Between samples an autosampler rinses its probes as they rise out of a beaker, and this ring has to find the beaker's mouth, rest on it and spray them. The glass is 35 mm outside and 32.6 inside, may stand 2 mm off centre, and has neighbours 42.3 mm away; the probes spread upward at 2.8° and pass through the ring. It is fixed from below in a polypropylene plate 10 mm thick whose bore, from the underside, is 55 mm for 2.5 mm, 51 mm to 4.5 and 38 mm to the top, the middle step being filled with water at 0.2 L/min and up to 1 bar; the plate must pass over the neighbouring beakers, acids and alkalis splash, and we make 1,500 a year.

Polypropylene resists the chemicals and welds to the plate, so there is no seal to fail. Every face but the jets is round, hence turned.

The mouth is a cone from 39 to 35.4 mm over 3 mm, which catches a beaker (39 - 35) / 2 = 2 mm off and ends in a flat seat on the rim. A skirt 40 mm across clears the next beakers by almost 5 mm and is 11 mm long, so the plate stays 8 mm above their mouths. The bore widens from 32.6 to 34.6 mm upward, as the probes spread.

Flange and neck are 0.08 mm oversize for a press fit, with 1.2 mm bevels at both open seams for the weld. Six 0.6 mm jets start in the water channel and point 35 degrees down, so the rinse falls into the beaker. At 0.2 L/min they give 3,330 / 1.7, about 2 m/s.

The model, in build123d:

```python
"""Rinse collar. Its cone centres the beaker's mouth and seats on it; it sprays the probes from all sides as they rise through it.
It is pressed home, and both bevelled seams, which lie open, are filled with PP rod by hot gas and shaved flush.
Its open mouth is z = 0, and the plate's underside lies at z = 11; LOWER_Z and COLLAR_Z are the heights of plate and mouth in the machine."""

import math
from collections import namedtuple
from build123d import *

UPRIGHT = (Align.CENTER, Align.CENTER, Align.MIN)


def polar(r, angle):
    return r * math.cos(math.radians(angle)), r * math.sin(math.radians(angle))


BEAKER_D = 35
LOWER_Z = 319
LOWER_T = 10
COLLAR_D, COLLAR_Z, COLLAR_BORE = 40, 308, (32.6, 34.6)
COLLAR_MOUTH, COLLAR_SEAT, COLLAR_SEAT_Z, COLLAR_NECK = 39, BEAKER_D + 0.4, 3, 38
COLLAR_H = LOWER_Z + LOWER_T - COLLAR_Z
COLLAR_FLANGE_D = 55
COLLAR_FLANGE_T = 2.5
GALLERY_H = 2
JETS = 6
JET_D = 0.6
JET_DIP = 35
WELD_BEVEL = 1.2
Bore = namedtuple("Bore", "at along d depth tap thread sink", defaults=(0, 0, 0))


def plain(at, along, d, depth):
    return Bore(Vector(at), along, d, depth)


def drill(holes):
    for hole in holes:
        with Locations(Plane(hole.at, z_dir=hole.along)):
            Cylinder(hole.d / 2, hole.depth, align=UPRIGHT, mode=Mode.SUBTRACT)
            if hole.tap:
                Cylinder(hole.tap / 2, hole.thread, align=UPRIGHT, mode=Mode.SUBTRACT)
            if hole.sink:
                Cone(hole.sink / 2, 0, hole.sink / 2, align=UPRIGHT, mode=Mode.SUBTRACT)


def profile(*points, plane=Plane.XZ):
    """A polygon; on the usual plane, a half section (r, z) to revolve."""
    with BuildSketch(plane) as sketch:
        Polygon(*points, align=None)
    return sketch.sketch


PRESS = 0.08  # on the diameter, in plastics
COLLAR_SKIRT = LOWER_Z - COLLAR_Z
JET_Z = COLLAR_SKIRT + COLLAR_FLANGE_T + GALLERY_H / 2
JET_AXES = [(Vector(*polar(COLLAR_NECK / 2, a), JET_Z), Vector(*polar(math.cos(math.radians(JET_DIP)), a), math.sin(math.radians(JET_DIP))))
            for a in range(15, 360, 360 // JETS)]
COLLAR_HOLES = [plain(at - way * 3.4, way, JET_D, 3.9) for at, way in JET_AXES]

r, flange, neck, step = COLLAR_D / 2, (COLLAR_FLANGE_D + PRESS) / 2, (COLLAR_NECK + PRESS) / 2, COLLAR_SKIRT + COLLAR_FLANGE_T
with BuildPart() as collar:
    revolve(profile((COLLAR_MOUTH / 2, 0), (r - 0.2, 0), (r, 0.2), (r, COLLAR_SKIRT), (flange - WELD_BEVEL, COLLAR_SKIRT), (flange, COLLAR_SKIRT + WELD_BEVEL),
                    (flange, step - 0.4), (flange - 0.4, step), (neck, step), (neck, COLLAR_H - WELD_BEVEL), (neck - WELD_BEVEL, COLLAR_H), (COLLAR_BORE[1] / 2, COLLAR_H),
                    (COLLAR_BORE[0] / 2, COLLAR_SEAT_Z), (COLLAR_SEAT / 2, COLLAR_SEAT_Z)))
    drill(COLLAR_HOLES)

result = collar.part
```
